Each lifting fork hangs on a round shaft, 59.9 mm in diameter, by two of these pieces, one at each side of its head. Positions are from the shaft's axis, forward being toward the fork's tip. The fork's upright has side plates 10 mm thick. Their upper edge, which carries the piece, runs from 82 mm behind and 33 mm below the axis to 12 mm in front and 61 mm below, then level to 44 mm in front. A thin shell closes the head between the two pieces, and an 8 mm end plate with a 36 mm hole is welded over the outer face of the outer one. The shaft takes 11.2 kN of weight and 15.7 kN of forward pull from a laden fork, its own 140 kg included, and one piece may have to carry nearly all of it. Forks are slid on by hand and hoist. 48 a year.

With both forces on one eye, the resultant is 19.3 kN. In 25 mm S355 plate the 60 mm bore sees 19,300 / (60 × 25) = 13 MPa of pressure, low enough for a joint that does not turn. The thinnest ligament is 19 mm, above the bore. The laden fork's weight shears it on two faces at about 12 MPa.

The lower edge copies the upright's slanted edge, so the weld is about 98 mm long on the slope with a level piece in front. The rest is a plain block outline, 133 mm long, with 6 mm radii at the upper corners to suit the shell.

The outline is laser-cut. Both eyes of a fork are bored in line after they are welded to the upright and before the end plate goes on, measured from the upright's back, because the fork must hang square. A 1.5 mm chamfer at each mouth helps the shaft in.

The part in build123d (millimetres):

```python
"""Fork eye.

x runs forward, y up and z through the plate. The shaft's axis is at SHAFT_AT, not at the origin.
"""

from functools import cache
from build123d import *

SHAFT_D = 60
LEAD_IN = 1.5
FORK_TOP = 486
FORK_HEEL = 1145
HEEL_BUTT = 1250
SHANK_FRONT = [(913, 1186), (913, 1114), (963, 1029), (963, 678), (FORK_HEEL + 3, FORK_TOP), (HEEL_BUTT, FORK_TOP)]
HEAD_BACK, HEAD_FRONT, HEAD_HIGH, HEAD_CHIN, HEAD_NAPE = 819, 952, 1300, 1190, 1218
SHAFT_AT = (901, 1251)
EYE_T = 25
FORK_HEAD = [(HEAD_BACK, HEAD_NAPE), (SHANK_FRONT[0][0], HEAD_CHIN), (HEAD_FRONT, HEAD_CHIN), (HEAD_FRONT, HEAD_HIGH, 6), (HEAD_BACK, HEAD_HIGH, 6)]


def outline(corners):
    """A sketch through corners (x, y) or (x, y, radius)."""
    area = sum(a[0] * b[1] - a[1] * b[0] for a, b in zip(corners, [*corners[1:], corners[0]]))
    with BuildSketch() as sketch:
        Polygon(*[c[:2] for c in (corners if area > 0 else corners[::-1])], align=None)
        for x, y, radius in (c for c in corners if len(c) > 2):
            fillet(sketch.vertices().sort_by_distance((x, y, 0))[0], radius)
    return sketch.sketch


def slab(corners, z0, z1, plane=Plane.XY, mode=Mode.ADD):
    """Extrudes an outline from z0 to z1 above a plane."""
    extrude(plane.offset(z0) * outline(corners), amount=z1 - z0, dir=plane.z_dir, mode=mode)


def rounds(diameter, z0, z1, points=((0, 0),), plane=Plane.XY, mode=Mode.ADD):
    """Extrudes a circle at each point from z0 to z1 above a plane."""
    with BuildSketch(plane.offset(z0)) as sketch:
        with Locations(*[tuple(p) for p in points]):
            Circle(diameter / 2)
    extrude(sketch.sketch, amount=z1 - z0, dir=plane.z_dir, mode=mode)


def holes(diameter, z0, z1, points=((0, 0),), plane=Plane.XY):
    rounds(diameter, z0, z1, points, plane, Mode.SUBTRACT)


def lead_in(part, diameter):
    """Chamfers both mouths of each bore of this diameter."""
    chamfer([edge for edge in part.edges().filter_by(GeomType.CIRCLE) if edge.is_closed and abs(2 * edge.radius - diameter) < 0.01], LEAD_IN)


@cache
def make_fork_eye():
    with BuildPart() as part:
        slab(FORK_HEAD, 0, EYE_T)
        holes(SHAFT_D, 0, EYE_T, [SHAFT_AT])
        lead_in(part, SHAFT_D)
    return part.part


result = make_fork_eye()
```
